A rocking cylinder eye hangs on a fixed 40 mm pin at the side of a robot, and this part stops its bearing from walking off. The pin's end has two M8 threads 22 mm apart and lies flush with a support ring of 40 x 50 mm, which rests on the bearing's inner ring. The bearing is 68 mm across and the eye 112 mm, with its face 3.5 mm behind the ring's. The eye turns to and fro and must not be touched. Allow 1 kN along the pin. Cement and feed dust settle on everything here. 400 per year.

To hold the bearing, a disc only slightly larger than the 50 mm ring would do. I make it 96 mm because a wider one also covers the bearing and leaves dust only a narrow slit to reach it. It overlaps the bearing by 14 mm all round, stays inside the eye's outline, and runs 3.5 mm clear of the moving face.

It is a flat blank, laser-cut from S355, tumbled to take off the edges and powder coated. There is no bend and no machining.

The side load passes from the ring, at a mean radius of 22.5 mm, to screws at 11 mm. With 1 kN over that 11.5 mm lever, a 5 mm plate sees roughly 40 MPa. The two holes are 9 mm for M8, since the pin and ring do the locating and the disc has only to lie flat.

CAD program (build123d, mm):

```python
"""Horn keeper."""

import math
from typing import NamedTuple
from build123d import *

WAYS = {"+X": (1, 0, 0), "-X": (-1, 0, 0), "+Y": (0, 1, 0), "-Y": (0, -1, 0), "+Z": (0, 0, 1), "-Z": (0, 0, -1)}
PITCH = {3: 0.5, 4: 0.7, 5: 0.8, 6: 1, 8: 1.25, 10: 1.5, 12: 1.75, 16: 2, 18: 1.5, 24: 1.5}


def spot(way, level, a=0, b=0):
    """The plane that looks along way at that level; a and b are its origin's other two coordinates, in order."""
    origin = {"X": (level, a, b), "Y": (a, level, b), "Z": (a, b, level)}[way[1]]
    return Plane(origin, (0, 1, 0) if way[1] == "X" else (1, 0, 0), WAYS[way])


def polar(radius, angle, centre=(0, 0)):
    return centre[0] + radius * math.cos(math.radians(angle)), centre[1] + radius * math.sin(math.radians(angle))


def ring(radius, count, first=0, centre=(0, 0)):
    return tuple(polar(radius, first + 360 * k / count, centre) for k in range(count))


class Holes(NamedTuple):
    """Like holes that open toward way at level. sink: diameter and height of a counterbore above that level."""
    way: str
    level: float
    points: tuple
    d: float
    depth: float
    kind: str = "through"  # through, blind, tap, tap through, ream, ream to floor, ream through
    sink: tuple = ()
    fine: float = 0  # a thread's pitch, if it isn't the usual one

    @property
    def pitch(self):
        return self.fine or PITCH.get(self.d, 0)

    @property
    def core(self):
        """The drill's diameter."""
        return self.d - (self.pitch if "tap" in self.kind else 0.2 if "ream" in self.kind else 0)

    @property
    def run_out(self):
        """How much deeper than its tap or reamer a blind hole is drilled."""
        return {"tap": 3 * self.pitch, "ream": 1}.get(self.kind, 0)

    def planes(self, lift=0):
        return [spot(self.way, self.level, *p).offset(lift) for p in self.points]


class Sheet(NamedTuple):
    """A folded piece whose flat face lies on z = 0. bend: the inner radius of its bends, in thicknesses."""
    thick: float
    rim: tuple
    holes: tuple = ()
    flanges: tuple = ()
    windows: tuple = ()
    bend: float = 1


def sized(points, *size):
    return tuple((*p, *size) for p in points)


def oblong(x0, x1, y0, y1, corner=0):
    return (x0, y0, corner), (x1, y0, corner), (x1, y1, corner), (x0, y1, corner)


def centred(wide, high, corner=0, at=(0, 0)):
    return oblong(at[0] - wide / 2, at[0] + wide / 2, at[1] - high / 2, at[1] + high / 2, corner)


PIN_TAPS = (Holes("+Z", 0, ring(11, 2), 8, 18, "tap"),)
HORN_KEEPER = Sheet(5, centred(96, 96, 48), sized(PIN_TAPS[0].points, 9))
ADD, CUT = Mode.ADD, Mode.SUBTRACT


def outline(points):
    """A face through corners (x, y), each with an optional radius, or a chamfer if that is negative."""
    corners = []
    for before, here, after in zip([points[-1], *points], points, [*points[1:], points[0]]):
        p, size = Vector(here[:2]), here[2] if len(here) > 2 else 0
        u, v = (Vector(before[:2]) - p).normalized(), (Vector(after[:2]) - p).normalized()
        half = math.acos(max(-1, min(1, u.dot(v)))) / 2
        reach = size / math.tan(half) if size > 0 else -size
        crown = p + (u + v).normalized() * (size / math.sin(half) - size) if size > 0 else None
        corners.append((p + u * reach, crown, p + v * reach))
    edges = []
    for (a, crown, b), following in zip(corners, corners[1:] + corners[:1]):
        if (b - a).length > 1e-6:
            edges.append(Edge.make_line(a, b) if crown is None else Edge.make_three_point_arc(a, crown, b))
        if (following[0] - b).length > 1e-6:
            edges.append(Edge.make_line(b, following[0]))
    face = Face(Wire(edges))
    return face if face.normal_at().Z > 0 else Face(Wire([e.reversed() for e in edges[::-1]]))


def prism(points, high, at=Plane.XY, mode=ADD):
    extrude(at * outline(points), high, dir=at.z_dir, mode=mode)


def turned(points, at=Plane.XY, mode=ADD):
    """Revolves a profile of (radius, z) about the plane's normal."""
    revolve(at * (Plane.XZ * outline(points)), Axis(at.origin, at.z_dir), mode=mode)


def disc(radius, z0, z1, at=Plane.XY, mode=ADD, bore=0):
    turned(oblong(bore, radius, z0, z1), at, mode)


def legs(sheet, flanges=None, on=Location()):
    """Each flange of a sheet with the place where its bend starts, the height of the bend's axis, and the place of its flat leg."""
    for f in sheet.flanges if flanges is None else flanges:
        start, axis = on * Pos(*f.at) * Rot(0, 0, f.heading - 90), (1 + sheet.bend if f.angle > 0 else -sheet.bend) * sheet.thick
        leg = start * Pos(0, 0, axis) * Rot(f.angle, 0, 0) * Pos(0, 0, -axis)
        yield f, start, axis, leg
        yield from legs(sheet, f.then, leg)


sheet = HORN_KEEPER

with BuildPart() as piece:
    prism(sheet.rim, sheet.thick)
    for f, start, axis, leg in legs(sheet):
        edge = start * (Plane.XZ * outline(oblong(-f.wide / 2, f.wide / 2, 0, sheet.thick)))
        revolve(edge, Axis((0, 0, axis), (math.copysign(1, f.angle), 0, 0)).located(start), abs(f.angle))
        prism(oblong(-f.wide / 2, f.wide / 2, 0, f.length), sheet.thick, Plane(leg))
    for at, holes in [(Location(), sheet.holes), *((leg, f.holes) for f, _, _, leg in legs(sheet))]:
        for x, y, d in holes:
            disc(d / 2, 0, sheet.thick, Plane(at * Pos(x, y)), CUT)
    for window in sheet.windows:
        prism(window, sheet.thick, mode=CUT)

result = piece.part
```
